This wall divides a gas roasting oven from the column that houses its eight spit motors. Depths are from the front edge of the oven's base and heights from its deck. The wall runs from 81 to 736 mm deep and 1,698 mm up to the ceiling; a switch panel with its rear face at 81.2 mm continues outward from its front edge. Spit axes lie at 148 mm and every 202 mm above. At each, a 25 mm drive socket passes through and travels from 300 to 420 mm deep. A guide on the motor side has its own 147 x 27 mm opening, which stops the socket, and loads the wall with about 100 N. Each tier's burner hangs its left end, about 40 N, on two M4 studs, 622 mm deep and 92 mm above the axis, and 692 mm deep and 58 mm above. The studs are screwed in from the motor side. We need 150 a year.

The wall must stay flat and carry eight guides and eight burner ends, yet let the sockets travel. I make it from 1.21 mm 304 sheet, laser-cut so that all the tiers are placed in one setting, with a single fold.

The fold turns a 25 mm return outward at the front. It stiffens the long edge and gives a flat lap for welding to the switch panel.

Each tier has a slot of 151 x 31 mm, centred 360 mm deep. That is 2 mm larger all round than the guide's opening, so a guide welded slightly off still sets the socket's stops and the wall's raw edge stays clear of the socket.

The sheet is too thin to tap for M4 studs. Sixteen 5.4 mm holes take pressed-in clinch nuts instead, so a burner can be unscrewed from the motor side without anyone holding a nut.

CAD program (FreeCAD, mm):

```python
"""Left wall. Heights (z) are from the floor, 160 mm below the deck; y = 0 is the front edge of the base and x = 0 the oven's middle."""

import math

import FreeCAD as App
import Part
from FreeCAD import Vector

SHEET = 1.21
PAD = 6.35
CLINCH = 5.4
HEIGHT = 1920
FASCIA = 62
CASTOR_H = 108
CHASSIS = 44.45
DECK, ROOF = CASTOR_H + PAD + CHASSIS + SHEET, HEIGHT - FASCIA
LEFT_WALL = -780
LEFT_FRONT = 80
REAR = 736
RETURN = 25
TIERS, PITCH, LOWEST = 8, 202, 308
LEVELS = [LOWEST + i * PITCH for i in range(TIERS)]
NOTCHES, SLOT_Y = (300, 330, 360, 390, 420), 360
MOUNTS = [(622, 92), (692, 58)]
BUSH_D = 25
SLOT_W = BUSH_D + 2
SLOT_L = NOTCHES[-1] - NOTCHES[0] + SLOT_W


def each_tier(points):
    return [(a, level + z) for level in LEVELS for a, z in points]


y = LEFT_FRONT + SHEET
bend = Vector(LEFT_WALL - 2 * SHEET, y + 2 * SHEET, DECK)
diagonal = Vector(math.sqrt(0.5), -math.sqrt(0.5), 0)

p1 = Vector(LEFT_WALL - RETURN, y, DECK)
p2 = Vector(LEFT_WALL - 2 * SHEET, y, DECK)
p3 = Vector(LEFT_WALL, y + 2 * SHEET, DECK)
p4 = Vector(LEFT_WALL, REAR, DECK)
p5 = Vector(LEFT_WALL - SHEET, REAR, DECK)
p6 = Vector(LEFT_WALL - SHEET, y + 2 * SHEET, DECK)
p7 = Vector(LEFT_WALL - 2 * SHEET, y + SHEET, DECK)
p8 = Vector(LEFT_WALL - RETURN, y + SHEET, DECK)
profile = Part.Wire([
    Part.LineSegment(p1, p2).toShape(),
    Part.Arc(p2, bend + diagonal * (2 * SHEET), p3).toShape(),
    Part.LineSegment(p3, p4).toShape(),
    Part.LineSegment(p4, p5).toShape(),
    Part.LineSegment(p5, p6).toShape(),
    Part.Arc(p6, bend + diagonal * SHEET, p7).toShape(),
    Part.LineSegment(p7, p8).toShape(),
    Part.LineSegment(p8, p1).toShape(),
])
part = Part.Face(profile).extrude(Vector(0, 0, ROOF - DECK))

# The cutters stand one sheet proud of the wall on both sides
x = LEFT_WALL - 2 * SHEET
through = 3 * SHEET

r = (SLOT_W + 4) / 2
half = (SLOT_L - SLOT_W) / 2
s1, s2 = Vector(x, -half, -r), Vector(x, half, -r)
s3, s4 = Vector(x, half, r), Vector(x, -half, r)
outline = Part.Wire([
    Part.LineSegment(s1, s2).toShape(),
    Part.Arc(s2, Vector(x, half + r, 0), s3).toShape(),
    Part.LineSegment(s3, s4).toShape(),
    Part.Arc(s4, Vector(x, -half - r, 0), s1).toShape(),
])
slot = Part.Face(outline).extrude(Vector(through, 0, 0))

openings = [slot.translated(Vector(0, a, z)) for a, z in each_tier([(SLOT_Y, 0)])]
openings += [
    Part.makeCylinder(CLINCH / 2, through, Vector(x, a, z), Vector(1, 0, 0))
    for a, z in each_tier(MOUNTS)
]

result = part.cut(Part.makeCompound(openings))
Part.show(result)
```
